A solenoid valve has to hang beside a gripper's body, partly below it. Please design what carries it.

Heights are from the body's back face, and lengths from the middle of its flat side. That side has two M4 threads, 8.2 mm deep, at 11 mm either way and 5 mm up. Below the back face, and against it, a round plate with its upper edge rounded to 3 mm stands 2 mm further out than the side, and nothing may touch it.

The valve body is 10.2 mm thick. It spans from 21 mm below the back face to 8 mm above, and from -17 to +24 mm along. Two holes for M3 screws pass through its thickness, 12 mm below the back face, at -12 and +6 mm.

Someone may lean on the valve body with 100 N toward the gripper. Indoor use, 300 a year.

The valve's holes lie below the body and the threads lie on it, so the bracket is a foot with a hanging web. It is milled from 6061 in two set-ups and left bare.

The foot is 10 mm high and stands out 8 mm. The web is 3 mm thick, so its inner face is 5 mm out from the body's side and clears the plate by 3 mm.

A square-edged foot would not clear it safely. Its underside is level with the plate's top, and at the body's side the plate's rounded edge lies only 3 - √(3² - 1²) = 0.17 mm lower, while the 4.5 mm holes let the bracket drop 0.25 mm on its M4 screws. It could touch the plate, so the foot's lower edge at the body has a 1 mm chamfer. The gap is then 3 - √(3² - 2²) = 0.76 mm, and still 0.5 mm with the bracket at its lowest.

With 100 N at the valve's lower edge, 21 mm below the foot, the 34 × 3 mm web sees 2,100 / 51 = 41 MPa. That is a small part of the alloy's yield.

The M4 cap heads lie behind the valve. Sunk 3 mm, they still stand 1 mm proud, so two 7 mm spacers hold the valve 4 mm off the face. The spacers are part of the bracket, so there are no loose pieces. They also lengthen the M3 threads, which run through spacer and web, 7 mm in all.

The model, in build123d:

```python
"""Valve bracket. z is the height from the body's back face, y the length from the middle of its flat side; that side lies at x = -34."""

from build123d import *

M3 = (3, 0.5, 2.5, 3.4)
M4 = (4, 0.7, 3.3, 4.5)
FLAT_X = 34
BRACKET_L, BRACKET_FOOT_H, BRACKET_OUT, BRACKET_T, BRACKET_DROP = 34, 10, 8, 3, 18
BRACKET_EDGE = 1  # chamfer that keeps the foot off the plate's rounded edge
BRACKET_HOLES = [(y, BRACKET_FOOT_H / 2) for y in (-11, 11)]
SPACER_D, SPACER_H, BRACKET_SINK_D, BRACKET_SINK_DEPTH = 7, 4, 7.5, 3
VALVE_HOLES = [(y, -12) for y in (-12, 6)]
BRACKET_PORTS = [Plane((-FLAT_X, y, z), x_dir=(0, 1, 0), z_dir=(-1, 0, 0)) for y, z in BRACKET_HOLES]


def half_section(points, plane=Plane.XZ):
    """The sketch of a section, from its (x, z) corners."""
    with BuildSketch(plane) as section:
        Polygon(*points, align=None)
    return section.sketch


def bracket_profile():
    """The bracket's section across the y axis: a foot on the body and a web that hangs beside the round plate."""
    out, web = -FLAT_X - BRACKET_OUT, -FLAT_X - BRACKET_OUT + BRACKET_T
    return [(-FLAT_X - BRACKET_EDGE, 0), (-FLAT_X, BRACKET_EDGE), (-FLAT_X, BRACKET_FOOT_H), (out, BRACKET_FOOT_H), (out, -BRACKET_DROP), (web, -BRACKET_DROP), (web, 0)]


face = Plane.YZ.offset(-FLAT_X - BRACKET_OUT)
with BuildPart() as bracket:
    extrude(half_section(bracket_profile()), BRACKET_L / 2, both=True)
    with BuildSketch(face):
        with Locations(VALVE_HOLES):
            Circle(SPACER_D / 2)
    extrude(amount=-SPACER_H)
    with Locations(face):
        with Locations(VALVE_HOLES):
            Hole(M3[0] / 2)
    with Locations(*(port.offset(BRACKET_OUT) for port in BRACKET_PORTS)):
        CounterBoreHole(M4[3] / 2, BRACKET_SINK_D / 2, BRACKET_SINK_DEPTH)

result = bracket.part
```
